Design the elbow housing of a light robot arm. It holds the joint's drive and joins it to the upper arm's tube. The drive gives up to 33 N m about the joint's axis.

Depths count from the mouth, along that axis.

- **Gear:** 60 mm flange on the mouth, 48 mm pilot, six M2.5 screws at 26.5 mm radius.
- **Motor cartridge:** 48 mm in diameter, seated 33 mm deep. Its plugs need a 44 mm space down to 38 mm. A 3 mm pin at 18.5 mm radius stops it turning.
- **Back:** a ball bearing, 32 mm outside and 4 wide, takes the forearm's second cheek. Inside it, a 19 mm hole takes a rubber cable boot.
- **Forearm:** its cheeks pass 9 mm above the mouth and 44 mm below it, its web 33 mm from the axis. A 3 mm rod through the rear cheek, 24 mm from the axis on the side away from the tube, sets the zero position. There the forearm lies folded along the tube, its web 28 mm from the tube's middle; it opens by 165°.
- **Tube:** 40 mm outside, square to the axis at 21.5 mm depth, ending 34 mm from it. It has an M3 thread on either side, 8 mm from that end and square to both axes.

50 a year, outdoors.

All seats must line up, and at 50 a year that means milling from solid 6061-T6: the housing from both ends, then the tube's socket.

The body is 60 mm across, like the gear's flange, and 43 mm long, which leaves 1 mm to the rear cheek. Its 6 mm wall round the 48 mm bore has just enough room for the M2.5 threads. The bore steps down to 44 mm, and the cartridge rests on that step. The bearing's seat is 0.02 mm tight. A shallow 3 mm hole in the back takes the zero rod.

A neck grows out of the body to hold the tube in a socket 20 mm deep, where adhesive fills the 0.1 mm of play. The drive's 33 N m becomes a pair of forces of about 2.5 kN there, or some 6 MPa on the aluminium on average and 12 MPa at the socket's ends. The neck is 46 mm wide, so the two M3 screws pass through 3 mm of wall; above and below the tube only 1.5 mm is left. Fillets of 12 mm lead neck into body, and a cone eases the neck's end down to the tube.

The part in OpenSCAD (millimetres):

```openscad
/*
Arm knuckle. Housing of the elbow, with a socket for the upper arm's tube. x runs along the tube, and z along the joint's axis toward the mouth, which lies at z = 17.5.
*/

$fn = 192;
eps = 0.01;

LEAD = 0.5;
CLEAR = 3.4;  // M3, ISO 273 medium
THREAD_PITCH = 0.45;  // M2.5
BAY_L = 7;
JOINT_D = 60;
JOINT_FLOOR = 3;
JOINT_L = 40;
JOINT_OUT = 49;
JOINT_BORE = 48;
JOINT_BAY = 44;
JOINT_BAY_Z = 2;
JOINT_SCREW_R = 26.5;
JOINT_DOWEL = 3;
JOINT_KEY_R = 18.5;
INDEX_R = 24;
INDEX_D = 3;
IDLER_BEARING = 32;
IDLER_SEAT_Z = 0.5;
IDLER_SEAT = IDLER_BEARING - 0.02;  // N7
BOOT_HOLE = 19;
BOOT_Z1 = 0.8;
CHEEK_GAP = 26.5;
JOINT_MID = JOINT_OUT - CHEEK_GAP;
TUBE_D = 40;
TUBE_X = 34;
NECK_X = 54;
NECK_H = 46;

BACK_Z = -JOINT_MID - JOINT_FLOOR;
MOUTH_Z = JOINT_L - JOINT_MID;
TUBE_Z = (BACK_Z + MOUTH_Z) / 2;

// A turned piece, from corners [diameter, z].
module turned(steps) {
    rotate_extrude()
        polygon([for (p = steps) [p[0] / 2, p[1]]]);
}

// Hole going down from z = 0.
module drilled(d, depth, point = false) {
    translate([0, 0, -depth])
        cylinder(d = d, h = depth + eps);
    if (point)
        turned([[0, -depth + eps], [d, -depth + eps], [d, -depth],
                [0, -depth - d / 2 * tan(31)]]);
}

// Blind thread, with the core hole running on below it.
module tapped(m, pitch, depth) {
    core = m - pitch;
    floor_z = depth + 2 * pitch;
    turned([[0, eps], [m, eps], [m, -depth], [core, -depth], [core, -floor_z],
            [0, -floor_z - core / 2 * tan(31)]]);
}

// Seats for one joint's cartridge, gear and idler bearing. Heights in here count from 3 mm inside the back.
module joint_bore() {
    relief = IDLER_BEARING - 2;
    turned([
        [0, -JOINT_FLOOR - eps],
        [BOOT_HOLE, -JOINT_FLOOR - eps],
        [BOOT_HOLE, JOINT_BAY_Z],
        [JOINT_BAY, JOINT_BAY_Z],
        [JOINT_BAY, BAY_L],
        [JOINT_BORE, BAY_L],
        [JOINT_BORE, JOINT_L - LEAD],
        [JOINT_BORE + 2 * LEAD, JOINT_L],
        [JOINT_BORE + 2 * LEAD, JOINT_L + eps],
        [0, JOINT_L + eps]
    ]);
    for (k = [0:5])
        rotate([0, 0, 30 + 60 * k])
            translate([JOINT_SCREW_R, 0, JOINT_L])
                tapped(2.5, THREAD_PITCH, 6.5);
    rotate([0, 0, 225])
        translate([JOINT_KEY_R, 0, JOINT_BAY_Z])
            drilled(JOINT_DOWEL + 0.1, 3.2, point = true);
    turned([
        [0, -JOINT_FLOOR - eps],
        [IDLER_SEAT, -JOINT_FLOOR - eps],
        [IDLER_SEAT, IDLER_SEAT_Z],
        [relief, IDLER_SEAT_Z],
        [relief, BOOT_Z1],
        [0, BOOT_Z1]
    ]);
    translate([-INDEX_R, 0, -JOINT_FLOOR])
        rotate([180, 0, 0])
            drilled(INDEX_D, 2.5, point = true);
}

module plan() {
    offset(r = -12)
        offset(delta = 12)
            union() {
                circle(d = JOINT_D);
                translate([0, -NECK_H / 2])
                    square([NECK_X, NECK_H]);
            }
}

module knuckle() {
    difference() {
        translate([0, 0, BACK_Z])
            linear_extrude(height = MOUTH_Z - BACK_Z)
                plan();

        translate([0, 0, TUBE_Z]) {
            rotate([0, 90, 0]) {
                turned([
                    [TUBE_D + 4, NECK_X],
                    [66, NECK_X - 16],
                    [90, NECK_X - 16],
                    [90, NECK_X + eps],
                    [TUBE_D + 4, NECK_X + eps]
                ]);
                translate([0, 0, NECK_X])
                    drilled(TUBE_D + 0.1, NECK_X - TUBE_X);
            }
            for (angle = [0, 180])
                rotate([angle, 0, 0])
                    translate([TUBE_X + 8, NECK_H / 2, 0])
                        rotate([-90, 0, 0])
                            drilled(CLEAR, 5);
        }

        translate([0, 0, -JOINT_MID])
            joint_bore();
    }
}

knuckle();
```
